When a micropipette's ejector is pressed, a collar moves down 5.5 mm. This part hangs from the collar and pushes off the tip. Heights are from the rim of a seated tip.

- The rim is 3.4 mm inside and 6.2 mm outside. Rims differ between makes, so the pushing edge must be adjustable by hand, from 0.3 to 4.3 mm above the rim, and stay where it is set.
- The collar has an M14 x 1.25 internal thread from 63.6 to 72.1 mm. Its springy mouth, from 58 to 59.7 mm, has six equal slots, 15.26 mm across their floors and 15.04 mm across the lands between. From 60.5 to 63.3 mm its bore is relieved to at least 15.4 mm.
- The fixed shaft inside is 3.7 mm across at 3.4 mm, 5.9 mm at 54 mm, 8.8 mm at 59 mm and 9.1 mm at 73.4 mm. Its fins begin at 72.4 mm.
- Axial push: 30 N. Ethanol wiping, autoclaving at 121 °C.
- 20,000 a year.

Adjustment comes from screwing the tube up or down in the collar, and the collar's slots hold the setting. Two opposite ribs on the tube measure 15.4 mm across. They press 0.07 mm each into the slots and 0.18 mm on the lands, so they click every 60°, or 0.21 mm of height, and have no play at rest. The ribs are 4.8 mm long, which keeps at least 0.9 mm of them inside the slotted mouth over the whole 4 mm range.

The tube is injection moulded in PP, which stands the steam and ethanol. Jaws form the thread, and the long core pin is held at both ends to keep the thin wall even.

The lower edge is a ring from 4 to 5.2 mm across, so it lands wholly on the tip's rim. A 30 N push on its 8.7 mm² is 3.5 MPa. Above it the bore widens with the shaft and clears it at every height. Sixteen flutes down the tapering shoulder below the ribs give the fingers a grip.

The model, in FreeCAD:

```python
"""Ejector tube, upright, with its lower edge at z = 0.

The heights in the sizes below are from a level 78 mm above the rim of a seated tip; TUBE_Z sets the edge 2 mm above the rim.
"""

import FreeCAD as App
import Part
from FreeCAD import Vector

TUBE_Z, TUBE_TOP_Z, HEAD_D, FLUTES = -76, -8.3, 14, 16
TUBE_BORE = [(5.35, TUBE_TOP_Z), (5.2, -23.6), (3.15, -26.2), (2, TUBE_Z)]
RIB_Z, RIB_TOP_Z, RIB_R, RIB_ANGLE, RIB_CENTRE = -21.5, -16.7, 0.5, 210, HEAD_D / 2 + 0.2
RIB_NOSE = 0.3
ORIGIN, Z_AXIS = Vector(0, 0, 0), Vector(0, 0, 1)


def section(*points):
    """A face to revolve about z, from (radius, height) points."""
    corners = [Vector(r, 0, z) for r, z in points]
    return Part.Face(Part.makePolygon(corners + corners[:1]))


head = HEAD_D / 2
outside = [(2.6, TUBE_Z), (2.75, TUBE_Z + 0.2), (3.95, -28), (4.4, -27.2), (6.5, -25.2), (head - 0.05, -23.8), (head, RIB_TOP_Z), (head, TUBE_TOP_Z - 0.6), (head - 0.6, TUBE_TOP_Z)]

# click ribs, which spring the collar's mouth oval
rib_z, rib_top_z = RIB_Z - TUBE_Z, RIB_TOP_Z - TUBE_Z
rib_in = RIB_CENTRE - 2 * RIB_R
a = Vector(rib_in, -RIB_R, rib_z)
b = Vector(RIB_CENTRE, -RIB_R, rib_z)
c = Vector(RIB_CENTRE, RIB_R, rib_z)
d = Vector(rib_in, RIB_R, rib_z)
slot = Part.Wire([
    Part.LineSegment(a, b).toShape(),
    Part.Arc(b, Vector(RIB_CENTRE + RIB_R, 0, rib_z), c).toShape(),
    Part.LineSegment(c, d).toShape(),
    Part.Arc(d, Vector(rib_in - RIB_R, 0, rib_z), a).toShape(),
])
rib = Part.Face(slot).extrude(Vector(0, 0, rib_top_z - rib_z))
rib = rib.makeChamfer(RIB_NOSE, [e for e in rib.Edges if e.CenterOfMass.z > rib_top_z - 0.01])
ribs = [rib.rotated(ORIGIN, Z_AXIS, RIB_ANGLE + turn) for turn in (0, 180)]

tube = section(*[(r, z - TUBE_Z) for r, z in outside + TUBE_BORE]).revolve(ORIGIN, Z_AXIS, 360)
tube = tube.fuse(ribs).removeSplitter()

flute = Part.makeCylinder(0.9, 6, Vector(0, 0, -3))
flute.rotate(ORIGIN, Vector(0, 1, 0), 27)
flute.translate(Vector(head + 0.05, 0, -24.9 - TUBE_Z))
tube = tube.cut([flute.rotated(ORIGIN, Z_AXIS, i * 360 / FLUTES) for i in range(FLUTES)])

result = tube.removeSplitter()
Part.show(result)
```
